- Closes the front of a robot's elbow and holds the bearing and lip seal round the forearm's turning spindle.
- Datum: the housing's front face, forward positive. Its bore is 86 mm and is free to 25 mm behind the face. Four M4 threads lie on a 97 mm circle.
- Ball bearing 60 x 78 x 10 mm, sealed on both sides, from -2 to +8 mm, fixed on the spindle. Its outer ring must be able to float by 1 mm, since a reducer already locates the spindle.
- Shaft seal 58 x 80 x 8 mm, behind the bearing, holding grease in.
- The spindle's 104 mm flange turns with its back at +11 mm.
- Radial load on the bearing 2 kN at rest, 4 kN in fast moves.
- Outside: dust and spatter.
- Needed: 300 a year.

Bearing and seal must share one centre with the housing, so everything round is turned from 6061 bar. A spigot of 85.96 mm slips 13 mm into the housing and takes the radial load. The screws only hold the cap on.

The bearing's 78 mm bore is 12 mm deep for a ring 10 mm wide. Behind it a land with a 73 mm hole leaves the 1 mm of float. The seal goes into an 80 mm bore from the back, against the same land. The wall round the seal is 3 mm, and the housing supports it. At 4 kN the bearing presses on its seat with 4,000 / (78 x 10) = 5 MPa, which aluminium bears well.

The flange is 108 mm across and 9 mm thick, and ends 2 mm short of the turning spindle. That spindle passes over the screws, so their heads are sunk 5 mm deep and lie 1 mm below the face. Between each head's 8 mm recess and the flange's rim 54 - 48.5 - 4 = 1.5 mm is left, the cap's thinnest wall, which carries no load.

The part in OpenSCAD (millimetres):

```openscad
// Bearing cap. Z points forward along the spindle's axis; the housing's front face, the brief's datum, is at z = 108.

$fn = 192;
eps = 0.01;

PLAY = 0.04;
CLEAR = 4.5;                    // M4
SUPPORT_BEARING = [60, 78, 10]; // bore, outside diameter, width
FLOAT = 1;
ELBOW_FRONT = 108;
CAP_SPIGOT = 86;
CAP_OD = 108;
CAP_BACK = 95;
CAP_FRONT = 117;
CAP_PCD = 97;
ROLL_SEAL = [58, 80, 8];        // bore, outside diameter, width
ROLL_BEARING_X = 106;

edge = 0.5;                     // chamfer
lip_d = 73;                     // between the seal and the bearing
head_d = 8;
head_depth = 5;

module bearing_cap() {
    spigot_r = (CAP_SPIGOT - PLAY) / 2;
    flange_r = CAP_OD / 2;
    seal_r = ROLL_SEAL[1] / 2;
    lip_r = lip_d / 2;
    bearing_r = SUPPORT_BEARING[1] / 2;
    seal_end = CAP_BACK + ROLL_SEAL[2];
    lip_end = ROLL_BEARING_X - FLOAT;

    rotate_extrude()
        polygon([
            // outside, back to front
            [spigot_r - edge, CAP_BACK],
            [spigot_r, CAP_BACK + edge],
            [spigot_r, ELBOW_FRONT],
            [flange_r - edge, ELBOW_FRONT],
            [flange_r, ELBOW_FRONT + edge],
            [flange_r, CAP_FRONT - edge],
            [flange_r - edge, CAP_FRONT],
            // inside, front to back
            [bearing_r + edge, CAP_FRONT],
            [bearing_r, CAP_FRONT - edge],
            [bearing_r, lip_end],
            [lip_r + edge, lip_end],
            [lip_r, lip_end - edge],
            [lip_r, seal_end + edge],
            [lip_r + edge, seal_end],
            [seal_r, seal_end],
            [seal_r, CAP_BACK + edge],
            [seal_r + edge, CAP_BACK]
        ]);
}

module cap_cuts() {
    for (angle = [45 : 90 : 315])
        rotate([0, 0, angle])
            translate([CAP_PCD / 2, 0, 0]) {
                translate([0, 0, CAP_FRONT - head_depth])
                    cylinder(d = head_d, h = head_depth + eps);
                translate([0, 0, ELBOW_FRONT - eps])
                    cylinder(d = CLEAR, h = CAP_FRONT - head_depth - ELBOW_FRONT + 2 * eps);
            }
}

difference() {
    bearing_cap();
    cap_cuts();
}
```
